A leg of a simulator's motion base stands on the end of this level shaft, which rolls in a floor housing. From the joint centre, the housing's face is at 90 mm. A tapered roller bearing of 100 mm bore, 32 mm wide, starts at 106 mm and clears a 2 mm corner radius; one of 70 mm bore, 25 mm wide, starts at 330 mm. An M68 x 2 nut from 355 to 403 mm pushes the second one along to set the preload. Lip seals run on 120 mm at 91 to 103, 100 mm at 150 to 162 and 75 mm at 308 to 318. At the joint centre sit two 80 mm bearing cups for a cross pin, 9 mm apart and 1 mm off centre, inside a fork with a 64 mm slot. The leg puts 34 ± 68 kN across the shaft. We need 360 a year, for indoor use.

The load hangs outside both bearings, so bending decides. At the front bearing's middle, 122 mm out, 102 kN makes 12.4 kN m, or 127 N/mm² in the 100 mm journal. It reverses, so I take 42CrMo4, bought hardened and tempered, and allow only one shoulder there, with the full 2 mm radius that the bearing clears.

Behind the 100 mm seal track the moment falls, and the shaft tapers with it from 100 mm to 75 mm. From the 120 mm track on, the seats only get smaller toward the nut, so both bearings and the two inner seals go on from that end. The front seal goes on over the eye. The front journal is 0.025 mm oversize. The rear one is only 0.01 mm over, so the nut can still move its bearing.

The eye is 108 mm across, which leaves 14 mm beside the cups' bores at mid width and about 4 mm at their chamfered mouths. Its flats are 60 mm apart, 2 mm clear of the fork on each side. A 9 mm rib stops both cups. The shaft is turned between chuck and centre, then seal tracks, radius and journals are ground as one profile. The centre hole for that is a 60° cone, 10.6 mm across, with a 5 mm pilot hole that ends 11.5 mm under the end face. In a bare 90° cone, 10 mm across and 5 mm deep, a 60° lathe centre would stand on its point. Here it bears on the cone's flank, and its point, 9.2 mm deep at most, stays 2.3 mm clear of the bottom.

The part in build123d (millimetres):

```python
"""Lower shaft."""

from collections import namedtuple
from math import sqrt
from build123d import *

EDGE = 1
Turned = namedtuple("Turned", "outside inside grooves threads", defaults=((), (), ()))
Thread = namedtuple("Thread", "male d pitch low high")
Bearing = namedtuple("Bearing", "bore outside width")


def steps(z, *lengths):
    """The corners of a stepped profile that starts at z; each step is (diameter, where it ends)."""
    corners = []
    for d, end in lengths:
        corners += [(d, z), (d, end)]
        z = end
    return corners


FRONT_BEARING, SHAFT_BEARING = Bearing(100, 150, 32), Bearing(70, 110, 25)  # 32020 X, 32014 X
PIN_BEARING = Bearing(45, 80, 26)
FRONT_SEAL = Bearing(120, 150, 12)
REAR_INNER_SEAL = Bearing(75, 100, 10)
BEARING_PRESS = 0.04
JOURNAL_PRESS = 0.025
FRONT_JOURNAL = FRONT_BEARING.bore + JOURNAL_PRESS
REAR_JOURNAL = SHAFT_BEARING.bore + 0.01  # j6, so that the nut can draw this cone along to set the preload
HOUSING_IN = 90
FRONT_AT, REAR_AT = 106, 330  # where the lower shaft's bearings begin
EYE_D = 108
EYE_W = 60
EYE_FLAT = 82
EYE_TIP_ROUND = 40
FORK_GAP = 64
PIN_SHIELD_T = 0.5
EYE_RIB = 9
EYE_RIB_D = 70
PIN_MIDDLE = PIN_SHIELD_T + PIN_BEARING.width + EYE_RIB / 2 - FORK_GAP / 2  # the pin's shoulder draws shields, cones and spacer against one ear
NUT_AT = REAR_AT + SHAFT_BEARING.width
NUT_L = 48
SHAFT_END, SHAFT_THREAD = NUT_AT + NUT_L - 1, 68
CENTRE_D, PILOT_D, PILOT_DEEP = 10.6, 5, 11.5  # a 60 degree centre hole; the pilot keeps the lathe centre's point clear
SHOULDER_R, TAPER_FROM, TAPER_TO = 2, 168, 295
LOWER_SHAFT = Turned(
    [(EYE_D, -EYE_D / 2, 0, EYE_TIP_ROUND), (EYE_D, EYE_FLAT), (FRONT_SEAL.bore - 3, EYE_FLAT + 4), (FRONT_SEAL.bore, HOUSING_IN), (FRONT_SEAL.bore, FRONT_AT),
     (FRONT_JOURNAL, FRONT_AT, 0, -SHOULDER_R), (FRONT_JOURNAL, TAPER_FROM), (REAR_INNER_SEAL.bore, TAPER_TO), (REAR_INNER_SEAL.bore, REAR_AT - 9),
     *steps(REAR_AT - 3, (REAR_JOURNAL, NUT_AT + 1)), (SHAFT_THREAD, NUT_AT + 1), (SHAFT_THREAD, SHAFT_END, 1.5)],
    grooves=[(65, NUT_AT + 1, NUT_AT + 7)], threads=[Thread(True, SHAFT_THREAD, 2, NUT_AT + 7, SHAFT_END)])


def broken(piece):
    """Outside and inside of a turned piece with their corners broken: (diameter, z, radius of the arc that ends there)."""
    inside = list(piece.inside) or [(0, piece.outside[0][1]), (0, piece.outside[-1][1])]
    loop = [*piece.outside, *inside[::-1]]
    points = [Vector(c[0] / 2, c[1]) for c in loop]
    sides = ([], [])
    for k, (corner, here) in enumerate(zip(loop, points)):
        back, on = points[k - 1] - here, points[(k + 1) % len(points)] - here
        square = here.X > 0 and on.cross(back).Z > 0.99 * back.length * on.length
        radius = corner[3] if len(corner) > 3 else 0
        size = abs(radius) or (corner[2] if len(corner) > 2 else min(EDGE, back.length / 3, on.length / 3) * square)
        ends = [here + back.normalized() * size, here + on.normalized() * size] if size else [here]
        sides[k >= len(piece.outside)].extend((2 * p.X, p.Y, radius * i) for i, p in enumerate(ends))
    return sides[0], sides[1][::-1]


def half_section(piece):
    """The sketch that is revolved for a turned piece, grooves included."""
    outside, inside = broken(piece)
    loop = [(Vector(d / 2, z), r) for d, z, r in outside + inside[::-1]]
    edges = []
    for (a, _), (b, r) in zip(loop[-1:] + loop, loop):
        bulge = (b - a).cross(Vector(0, 0, 1)).normalized() * r * (1 - sqrt(0.5))
        edges.append(Edge.make_three_point_arc(a, (a + b) / 2 + bulge, b) if r else Edge.make_line(a, b))
    face = Face(Wire(edges))
    for d, low, high in piece.grooves:
        reach = 400 if is_outside(piece, (d, low, high)) else -1
        face = face.cut(Face(Wire.make_polygon([(d / 2, low), (reach, low), (reach, high), (d / 2, high)]))).faces()[0]
    return Plane.XZ * face


def is_outside(piece, groove):
    """Whether a groove lies nearer to the piece's outside than to its bore."""
    d, z = groove[0], (groove[1] + groove[2]) / 2
    at = lambda side: next((a[0] for a, b in zip(side, side[1:]) if a[1] <= z < b[1]), 0)
    return at(piece.outside) - d < d - at(piece.inside)


def through(d, depth):
    """A plain hole from z = 0 down."""
    return Solid.make_cylinder(d / 2, depth, Plane((0, 0, -depth)))


def seat(d, depth, lead=EDGE):
    """A bore from z = 0 down, with a lead-in."""
    return Solid.revolve(Face(Wire.make_polygon([(0, 0, 0), (d / 2 + lead, 0, 0), (d / 2, 0, -lead), (d / 2, 0, -depth), (0, 0, -depth)])), 360, Axis.Z)


def facing(origin, way):
    """A place whose z points the given way."""
    return Plane(origin, z_dir=way).location


def cut(tool, places):
    with Locations(*places):
        add(tool, mode=Mode.SUBTRACT)


def eye_depth(side):
    return (EYE_W - EYE_RIB) / 2 - side * PIN_MIDDLE


def cut_eye(low):
    """Two flats from z = low to EYE_FLAT, and between them the seats of the pin's two bearings, parted by a rib."""
    for side in (1, -1):
        with Locations((0, side * (EYE_W / 2 + 20), (low + EYE_FLAT) / 2)):
            Box(2 * EYE_D, 40, EYE_FLAT - low, mode=Mode.SUBTRACT)
        mouth = facing((0, side * EYE_W / 2, 0), (0, side, 0))
        cut(seat(PIN_BEARING.outside - BEARING_PRESS, eye_depth(side)), [mouth])
    cut(through(EYE_RIB_D, EYE_W), [mouth])


with BuildPart() as part:
    revolve(half_section(LOWER_SHAFT), Axis.Z)
    cut_eye(-EYE_FLAT)
    with Locations((0, 0, SHAFT_END)):
        Cone(0, CENTRE_D / 2, CENTRE_D / 2 * sqrt(3), align=(Align.CENTER, Align.CENTER, Align.MAX), mode=Mode.SUBTRACT)
    cut(through(PILOT_D, PILOT_DEEP), [(0, 0, SHAFT_END)])

result = part.part
```
